Needed: a seat between the front of a piezo stack and the ball that presses on it. Distances are from the stack's front face.
- The stack's end is 5 ±0.1 mm square. The seat must centre it and stay on it, and may touch its sides only on the last 0.3 mm.
- The ball has a radius of 1 mm, with its centre 2.36 mm ahead on the stack's axis. It must stay centred and free to rock.
- A wall stands 2.5 mm ahead. Everything slides in along a Ø8.2 bore.
- Thrust is 110 N at rest and up to 210 N, for slow cycles at up to 10 Hz.
- 500 a year, for dry air at -20 to 80 °C.

A small ball on bare ceramic would load one spot, so a hard disc spreads the thrust. At 210 N the stack's face sees 210/25 = 8.4 MPa.

The disc is 440C, turned from both sides and hardened. It is 7.8 mm across, 0.2 mm clear of the bore all round. A recess 7.25 mm across and 0.3 mm deep takes the stack, which is bonded in. The largest stack measures 5.1 × 1.414 = 7.21 mm over its corners, so it still goes in, and a round recess needs only turning.

On the other side a 90 degree cup, 1.7 mm across, centres the ball, which touches it on a 1.41 mm circle. The disc is 1.8 mm thick ahead of the stack, so 0.95 mm remains under the cup's point and 0.7 mm of air ahead of the disc. The cup is polished, being too small for a grinding wheel.

The part in CadQuery (millimetres):

```python
"""Front pad. x runs rearward from the disc's front; the stack's front face is at x = front_pad_t."""

import cadquery as cq

REARWARD = (1, 0, 0)
pad_d = 7.8
front_pad_t = 1.8
recess_d, recess_depth = 7.25, 0.3  # centres the corners of the stack's passive ends, 5 +-0.1 square
front_cup_d = 1.7


def countersink(at, way, d):
    """A 90 degree cone, d across at its mouth."""
    return cq.Workplane(obj=cq.Solid.makeCone(d / 2, 0, d / 2, pnt=cq.Vector(*at), dir=cq.Vector(*way)))


pad = (
    cq.Workplane("YZ")
    .circle(pad_d / 2)
    .extrude(front_pad_t + recess_depth)
    .faces(">X")
    .workplane()
    .hole(recess_d, recess_depth)
    .cut(countersink((0, 0, 0), REARWARD, front_cup_d))
)

result = pad
```
